A short shaft takes a belt's torque into a robot's wrist and hands it to a mitre gear. Positions run along the shaft from the mitre gears' common apex.

- Toothed pulley: bore 10, from 30.5 to 42.5, with keyway and an M3 set screw on the key.
- Ball bearing 10 × 22 × 6, from 22.5 to 28.5. It locates the shaft and takes the gear's thrust. Its inner ring is bonded on with retaining compound.
- Mitre gear: module 1, 20 teeth, 5 wide, bore 8 with a 2 mm keyway and an M3 set screw on the key, its back face at 18. A shim ring of nominally 0.5 behind it sets the mesh.
- Ball bearing 6 × 15 × 5, from −16.5 to −11.5. It must be free to float.
- Peak torque 3 N m in both directions, up to 490 rpm.
- Gear and bearings go on by hand, the gear from the end at −16.5.
- It runs in grease. 1,000 a year.

The gear must keep its mesh, so the shaft runs in a bearing on each side of it, 39.5 mm between centres. It is 59 long, turned from 42CrMo4 from both ends, with ground journals.

The steps follow the order of assembly: 6 at the inner end, 8 under the gear, a collar of 13, then 10 for bearing and pulley. The collar fills the space from 18.5 to 22.5. The shim and gear rest on one face, and the locating bearing's inner ring on the other. At the inner end the shoulder stops 0.4 short of its bearing, which is the float. Journals are 0.02 under size, so that parts slip on.

A grinding wheel leaves a radius in a plain corner. One of 0.3 would hold the shim about 0.2 off the collar, and a larger one the bearing too, whose own corner is only 0.3. So each of the two journals has a relief beside the collar, 0.6 wide and 0.2 deep, with a radius of 0.2 at its foot. The wheel stops in it, short of the collar's face, which stays as turned. A relief 1 wide would meet the end of the gear's keyseat at 17.5; this one starts at 17.9. The shim can drop nearly 0.2 into it, and its edge then stands on that radius, up to 0.1 off the collar. Pushing the gear home slides the shim back to the middle; it must lie flat on the collar before the mesh is judged.

The weakest section is at the gear's keyseat, which leaves a round core of 6.8 mm: 16 × 3,000 / (π × 6.8³) = 49 MPa of torsion. The tooth force bends the same section harder. It is 3,000 / 8.2 = 366 N at the middle of the teeth, which lies 8.2 from the apex, 22.2 from one bearing's centre and 17.3 from the other's. That gives 366 × 22.2 × 17.3 / 39.5 = 3,560 N mm, or 32 × 3,560 / (π × 6.8³) = 115 MPa, and with the torsion √(115² + 3 × 49²) = 143 MPa. The belt's pull adds less. Quenched and tempered, 42CrMo4 stands about 500 MPa of reversed bending, which leaves room for the keyseat's notch effect, about 2 on this core. The relief beside the gear keeps a core of 7.58, and the tooth force bends it less than half as hard, so the keyseat stays the weakest section. The milled keyseats are 2 × 10 for the gear and 3 × 10 for the pulley. The larger key keeps the pressure in the pulley's keyway to about 70 MPa.

The part in build123d (millimetres):

```python
"""Cross shaft."""

import math
from build123d import *

X = Vector(1, 0, 0)
Y = Vector(0, 1, 0)
WRIST_OFFSET = 30
LEAD_IN = 0.5
PILOT_PLAY = 0.04  # half of it comes off the diameter of each journal
BEARING_FLOAT = 0.4  # one bearing locates each shaft of the wrist; the other stands so far off its shoulder
KEYS = {2: (0.8, 1), 3: (1.2, 1.4), 5: (2, 2.3), 6: (2.5, 2.8)}  # DIN 6885, by width: height above the shaft, depth in the hub
SHAFT_BEARING = (8, 16, 5)
TRUNNION_BEARING, PLUG_BEARING = (10, 22, 6), (6, 15, 5)  # on either side of the cross shaft's mitre gear
TWIST_GEARS = (1, 17, 70)
MITRE_BACK = 18
PULLEY_WIDTH = 12


def gear_span(gears):
    return gears[0] * (gears[1] + gears[2]) / 2


TRUNNION_SEAT = -55
PULLEY_Y = 62
WRIST_SHAFT_Y = -math.sqrt(gear_span(TWIST_GEARS) ** 2 - WRIST_OFFSET ** 2)
MITRE_ROOM_FLOOR = -20
TRUNNION = (64, 6, 44)  # flange diameter and thickness, pilot
TRUNNION_BACK = TRUNNION_SEAT - TRUNNION[1]
TRUNNION_ROOM = TRUNNION_BACK + 1 + TRUNNION_BEARING[2]
SHAFT = SHAFT_BEARING[0]
SHAFT_KEY = (2, 10)
MITRE_KEY = 12.5
MITRE_SHIM = (14, 0.5)
RELIEF = (0.6, 0.2)  # width and depth, beside the collar, where the grinding wheel stops; it keeps clear of the gear's keyseat
PULLEY_SEAT, PULLEY_KEY = TRUNNION_BEARING[0], (3, 10)  # of the steel twist pulley: 69 MPa on its keyway at the axis's peak torque
JOURNAL = SHAFT - PILOT_PLAY / 2
CROSS_PULLEY, CROSS_COLLAR, CROSS_TOE = PULLEY_Y + WRIST_SHAFT_Y, WRIST_SHAFT_Y - TRUNNION_ROOM, WRIST_SHAFT_Y - MITRE_ROOM_FLOOR
MITRE_KEYSEAT, PULLEY_KEYSEAT = (SHAFT, SHAFT_KEY, MITRE_KEY), (PULLEY_SEAT, PULLEY_KEY, CROSS_PULLEY + PULLEY_WIDTH / 2)  # shaft, key, its middle
TOE_JOURNAL, CROSS_JOURNAL = PLUG_BEARING[0] - PILOT_PLAY / 2, TRUNNION_BEARING[0] - PILOT_PLAY / 2
CROSS_SHAFT_PROFILE = [(0, CROSS_TOE - PLUG_BEARING[2]), (TOE_JOURNAL, CROSS_TOE - PLUG_BEARING[2], -LEAD_IN), (TOE_JOURNAL, CROSS_TOE + BEARING_FLOAT), (JOURNAL, CROSS_TOE + BEARING_FLOAT, -0.3),
                       (JOURNAL, MITRE_BACK + MITRE_SHIM[1] - RELIEF[0]), (JOURNAL - 2 * RELIEF[1], MITRE_BACK + MITRE_SHIM[1] - RELIEF[0]),
                       (JOURNAL - 2 * RELIEF[1], MITRE_BACK + MITRE_SHIM[1], RELIEF[1]), (13, MITRE_BACK + MITRE_SHIM[1]), (13, CROSS_COLLAR),
                       (CROSS_JOURNAL - 2 * RELIEF[1], CROSS_COLLAR, RELIEF[1]), (CROSS_JOURNAL - 2 * RELIEF[1], CROSS_COLLAR + RELIEF[0]), (CROSS_JOURNAL, CROSS_COLLAR + RELIEF[0]),
                       (CROSS_JOURNAL, CROSS_PULLEY + PULLEY_WIDTH, -LEAD_IN), (0, CROSS_PULLEY + PULLEY_WIDTH)]


def closed(bends):
    """The face inside arcs (start, middle, end), chamfers (start, end) and corners, joined by lines."""
    edges = []
    for bend, following in zip(bends, bends[1:] + bends[:1]):
        if len(bend) > 1:
            edges.append((Edge.make_three_point_arc if len(bend) == 3 else Edge.make_line)(*bend))
        if (following[0] - bend[-1]).length > 1e-6:
            edges.append(Edge.make_line(bend[-1], following[0]))
    return Face(Wire(edges))


def outline(corners):
    """A polygon through (u, v, size): a positive size rounds that corner, a negative one chamfers it."""
    points, bends = [Vector(*c[:2]) for c in corners], []
    for k, corner in enumerate(corners):
        here, size = points[k], corner[2] if len(corner) > 2 else 0
        back, on = (points[k - 1] - here).normalized(), (points[(k + 1) % len(points)] - here).normalized()
        if size > 0:
            half = math.radians(back.get_angle(on)) / 2
            reach = size / math.tan(half)
            bends.append((here + back * reach, here + (back + on).normalized() * (size / math.sin(half) - size), here + on * reach))
        else:
            bends.append((here - back * size, here - on * size) if size else (here,))
    return closed(bends)


def wrap(circles, inset=0):
    """The outline that runs anticlockwise round circles (u, v, radius); a negative radius is a hollow."""
    discs, normals, bends = [(Vector(u, v), r - inset) for u, v, r in circles], [], []
    for (a, ra), (b, rb) in zip(discs, discs[1:] + discs[:1]):
        normals.append(math.atan2((b - a).Y, (b - a).X) - math.acos(round((ra - rb) / (b - a).length, 12)))
    for k, (centre, r) in enumerate(discs):
        swing = (normals[k] - normals[k - 1]) % math.tau - (math.tau if r < 0 else 0)
        bends.append(tuple(centre + Vector(math.cos(t), math.sin(t)) * r for t in (normals[k - 1] + swing * f for f in (0, 0.5, 1))))
    return closed(bends)


def half_section(profile):
    return outline([(d / 2, *rest) for d, *rest in profile])


def spin(profile, axis=Location(), mode=Mode.ADD):
    """Revolves corners (diameter, height, size) about the z of axis."""
    revolve(axis * Plane.XZ.location * half_section(profile), axis.z_axis, mode=mode)


def slab(face, way, start, end, mode=Mode.ADD):
    """Extrudes a sketch in (y, z), (x, z) or (x, y) along X, Y or Z."""
    plane = Plane.YZ if way == X else Plane.XZ if way == Y else Plane.XY
    extrude(Pos(way * start) * plane.location * face, end - start, dir=way, mode=mode)


def key_ends(key, middle):
    width, length = key
    return [(0, middle + end * (length - width) / 2, width / 2) for end in (-1, 1)]


def key_floor(diameter, key):
    return diameter / 2 + KEYS[key[0]][0] - key[0]


def keyed_shaft(profile, *keyseats):
    with BuildPart() as shaft:
        spin(profile)
        for diameter, key, middle in keyseats:
            slab(wrap(key_ends(key, middle)), X, key_floor(diameter, key), diameter, Mode.SUBTRACT)
    return shaft.part


result = keyed_shaft(CROSS_SHAFT_PROFILE, MITRE_KEYSEAT, PULLEY_KEYSEAT)
```
